This part joins the screw-on nose cone of a hand-held pipette pump to its housing and leads the air through. Heights are on the nose axis from the housing's underside, up positive.

- Housing: two halves closing from the sides. The floor, 0 to 2 mm, has a 16.2 mm hexagonal hole.
- Cone: 30 x 2 mm internal thread, 0 to -8.7. Its rim tightens on the housing at about 250 N mm.
- Filter: 25 mm disc, -7.6 to -3.6, pulled out by its rim.
- Filter seat: removable silicone plug, 10.6 mm narrowing to 10.4, top at +6. Its 16 mm pull lip has its upper face at -2.8.
- Hose: silicone, 3 mm bore, 5 mm outside, coming down the axis to +9.1.

Air flows at 5 mL/s, within 0.3 bar of the room. Fitting a pipette pushes up through the plug with 20 N. Users wipe everything with 70% ethanol. We need 30,000 a year.

Three jobs meet here: holding the cone, sealing round the filter seat and feeding the hose. Moulded PP suits 30,000 a year and stands the ethanol.

A groove, 2.2 mm wide at its root, between skirt and flange takes the 2 mm floor, so the halves close round it. The tightened cone then draws the 22 mm flange down and takes up the play. A 16 mm hexagon in the groove stops the head turning: at most 250 N mm / 4.6 mm = 54 N, spread over its six flats.

The cup narrows from 10.2 to 10.0 mm, which squeezes the silicone plug by about 0.4 mm. Its mouth is at -2, leaving 0.8 mm above the plug's lip for a fingernail. Two 10 mm notches in the skirt bare the filter's rim for finger and thumb; the thread above them stays whole.

The 3.8 mm barb stretches the hose by 27%. Its 1.3 mm passage leaves a 1 mm wall behind the barb.

The mould parts along the axis, so the outside thread needs no unscrewing.

CAD program (OpenSCAD, mm):

```openscad
// Nose head. The cone draws its flange down on the housing's floor.

$fn = 96;

HOSE_BORE = 3;
SPIGOT_D = 3.3;
BARB_D = 3.8;
PASSAGE = 1.3;
THREAD_D = 30;
SKIRT = -7.6;
NECK_AF = 16;
FILTER_D = 25;
FILTER_T = 4;
THREAD_END = -0.4;
HEAD_TIP = 13.6;

eps = 0.01;

module span(x0, x1, y0, y1, radius = 0) {
    offset(r = radius) offset(delta = -radius)
        translate([x0, y0]) square([x1 - x0, y1 - y0]);
}

// A hexagon measured across its flats.
module hexagon(across) {
    circle(d = across / cos(30), $fn = 6);
}

// A solid of revolution from its half section in the XZ plane.
module turned(profile) {
    rotate_extrude() polygon(profile);
}

// A barbed spigot with its tip at the origin; the passage is left to the piece.
module spigot(length) {
    r = SPIGOT_D / 2;
    turned([[0, 0], [HOSE_BORE / 2 - 0.05, 0], [BARB_D / 2, -2],
            [r, -2.2], [r, -length], [0, -length]]);
}

r = THREAD_D / 2;

difference() {
    union() {
        turned([[0, -2], [FILTER_D / 2 + 0.2, -2], [FILTER_D / 2 + 0.3, SKIRT],
                [r - 0.6, SKIRT + 0.1], [r, SKIRT + 0.6], [r, THREAD_END],
                [7, -0.1], [7, 2.03], [11, 2.14], [11, 3.6],
                [6.8, 4], [6.6, 7.4], [0, 7.65]]);
        translate([0, 0, HEAD_TIP]) spigot(6.5);
        // takes the cone's torque into the housing
        translate([0, 0, -1]) linear_extrude(4) hexagon(NECK_AF);
    }

    turned([[0, -2 - eps], [5.1, -2 - eps], [5.1, -2], [5, 6],
            [PASSAGE / 2, 6], [PASSAGE / 2, 14], [0, 14]]);

    // two notches bare the filter's rim for finger and thumb
    rotate([90, 0, 0])
        linear_extrude(2 * (r + eps), center = true)
            span(-5, 5, SKIRT - 2, SKIRT + FILTER_T - 0.3, 1);
}
```
